The sleeve in which a control spool slides, inside an iron control housing. Heights run from the housing's mounting face.

- Housing bore: 22 diameter, floor at 6, ledge at 32, wider above. Pilot oil enters at 11 and must get under the spool.
- Oil ways in the bore wall: supply at 20, up to 400 bar; outlet to the stroking piston at 26.5; drain above the ledge, at case pressure.
- Spool: stem 13.57 diameter up to 18.5, land 13.97 diameter above. The land is 2.6 long and covers the outlet at mid-lift.
- A spring seat, 22 diameter, rests on the sleeve's top at 37. A screwed ring with a 23 mm bore clamps the top from above.
- The spool moves 2 mm, for years, in oil.
- 3,000 a year.

The spool needs hard bores with sharp edges, so the sleeve is turned from 16MnCr5, case-hardened to 60 HRC, then honed and ground.

The bore steps from 13.6 to 14 mm at 18.5 mm. Supply oil acts on that step of the spool. A 14.6 mm relief just above it gives the hone room to run out.

Outside, the sleeve is 22.03 mm, so it presses into the housing and the lands between its grooves seal. Grooves 3 mm wide at 20 and 26.5 mm spread oil round the sleeve, and 2.5 mm cross holes lead it in. The outlet hole is 0.1 mm shorter than the spool's land, so the land just shuts it. A third cross hole at 34.5 mm drains the top.

The foot is 19 mm across and ends 1 mm above the floor, which lets pilot oil under the spool. A 26 mm flange, 5 mm high, sits on the ledge and is clamped there. A narrow groove below it frees the grinding wheel.

CAD program (FreeCAD, mm):

```python
"""Control sleeve."""

import FreeCAD as App
import Part
from FreeCAD import Vector

SLEEVE_D = 22
SLEEVE_FOOT = 7
SLEEVE_SEAT = 32
SLEEVE_TOP = 37
SLEEVE_FLANGE = 26
SLEEVE_WAIST = 19
SIGNAL_Z, FEED_Z, METER_Z, SPILL_Z, SLEEVE_HOLE, SLEEVE_GROOVE = 11, 20, 26.5, 34.5, 2.5, 3
SLEEVE_RELIEF, HONE_RELIEF = (21.4, 1), 14.6
SLEEVE_TIGHT = 0.03
LAND_D, STEM_D = 14, 13.6  # pilot oil on the stem has 17 times the area of working oil on the step
STEM_TOP = FEED_Z - SLEEVE_GROOVE / 2

SLEEVE_R = (SLEEVE_D + SLEEVE_TIGHT) / 2


def cylinder(d, bottom, top):
    return Part.makeCylinder(d / 2, top - bottom, Vector(0, 0, bottom))


def make_ring(bore, od, height, z):
    return cylinder(od, z, z + height).cut(cylinder(bore, z - 1, z + height + 1))


waist_top, body_foot = SIGNAL_Z - 1, SIGNAL_Z + 2
sleeve = cylinder(SLEEVE_WAIST, SLEEVE_FOOT, waist_top).multiFuse([
    Part.makeCone(SLEEVE_WAIST / 2, SLEEVE_R, body_foot - waist_top, Vector(0, 0, waist_top)),
    cylinder(2 * SLEEVE_R, body_foot, SLEEVE_SEAT),
    cylinder(SLEEVE_FLANGE, SLEEVE_SEAT, SLEEVE_TOP),
]).removeSplitter()

for z in (FEED_Z, METER_Z):
    sleeve = sleeve.cut(make_ring(SLEEVE_WAIST, SLEEVE_FLANGE, SLEEVE_GROOVE, z - SLEEVE_GROOVE / 2))
sleeve = sleeve.cut(make_ring(SLEEVE_RELIEF[0], SLEEVE_FLANGE, SLEEVE_RELIEF[1], SLEEVE_SEAT - SLEEVE_RELIEF[1]))

sleeve = sleeve.cut(cylinder(STEM_D, SLEEVE_FOOT - 1, SLEEVE_TOP + 1))
sleeve = sleeve.cut(cylinder(LAND_D, STEM_TOP, SLEEVE_TOP + 1))
sleeve = sleeve.cut(cylinder(HONE_RELIEF, FEED_Z - SLEEVE_GROOVE / 2, FEED_Z + SLEEVE_GROOVE / 2))

for z in (FEED_Z, METER_Z, SPILL_Z):
    start = Vector(-SLEEVE_FLANGE / 2 - 1, 0, z)
    sleeve = sleeve.cut(Part.makeCylinder(SLEEVE_HOLE / 2, SLEEVE_FLANGE + 2, start, Vector(1, 0, 0)))

result = sleeve.removeSplitter()
Part.show(result)
```
